Under the plate of a magnetic stirrer lies a flat 110 V heater, wound on a card. This part separates its bare wire from the aluminium pressure plate below. Positions are in mm from the plate's axis.
- The wire runs at up to 400 °C and reaches 52.6 mm from the axis in y.
- The pressure plate is 112 mm square with 7 mm corners and pushes up with about 50 N.
- The surrounding pan is 117 mm square inside at this height, with 9.5 mm corners, and should centre the part.
- Two live terminals, 3 mm across, pass down at (-46, 22) and (46, -22).
- Two temperature sensors with 18 mm rims pass at (0, ±42), and a 7 mm earth stud at (-48, 46).
- The stirring magnets act through the stack, so every layer should be thin and non-magnetic.
- 20,000 are needed a year.

Bare wire at 400 °C rules out plastic film, so I use mica sheet, which insulates at that heat and doesn't disturb the magnets' field. Half a millimetre is ample for 110 V and adds little to the distance between magnets and stir bar.

The sheet is 116 mm square with 9 mm corners. That leaves about 0.5 mm to the pan on each side, so the pan centres it. It also reaches 2 mm past the pressure plate all round, so the wire has no short way round the edge to the plate.

The holes are close to what passes through them: 3.4 mm for the terminals, 18.6 mm for the sensors' rims and 7.6 mm for the earth stud. The sheet can then shift only 0.2 mm before a terminal stops it.

It is cut in one stroke on a steel-rule die. Mica flakes at narrow webs, and the narrowest here, beside the earth stud's hole, is 6.2 mm.

The part in CadQuery (millimetres):

```python
"""Lower mica."""

import cadquery as cq

LAYER, LAYER_R = 112, 7  # upper mica, pressure plate, pad and tray
LOWER_MICA = 116
MICA_T = 0.5
LEADS = [(-46, 22), (46, -22)]
TERMINAL_D = 3
SENSORS = [(0, 42), (0, -42)]
SENSOR_RIM = (18, 0.6)
PAN_EARTH_AT, PAN_EARTH = (-48, 46), (7, 10)  # a tapped stud, welded under the pan


def square(size):
    """Length, width and corner radius of a sheet that follows the pan's outline."""
    return size, size, LAYER_R + (size - LAYER) / 2


PAN_EARTH_HOLE = (PAN_EARTH[0] + 0.6, [PAN_EARTH_AT])
STACK_HOLES = [(SENSOR_RIM[0] + 0.6, SENSORS), PAN_EARTH_HOLE]
MICA_HOLES = [(TERMINAL_D + 0.4, LEADS), *STACK_HOLES]
thickness = MICA_T
holes = MICA_HOLES
size = LOWER_MICA

length, width, corner_r = square(size)
sheet = (
    cq.Workplane("XY")
    .rect(length, width)
    .extrude(thickness)
    .edges("|Z")
    .fillet(corner_r)
)
for d, places in holes:
    sheet = sheet.cut(
        cq.Workplane("XY").pushPoints(places).circle(d / 2).extrude(thickness)
    )

result = sheet
```
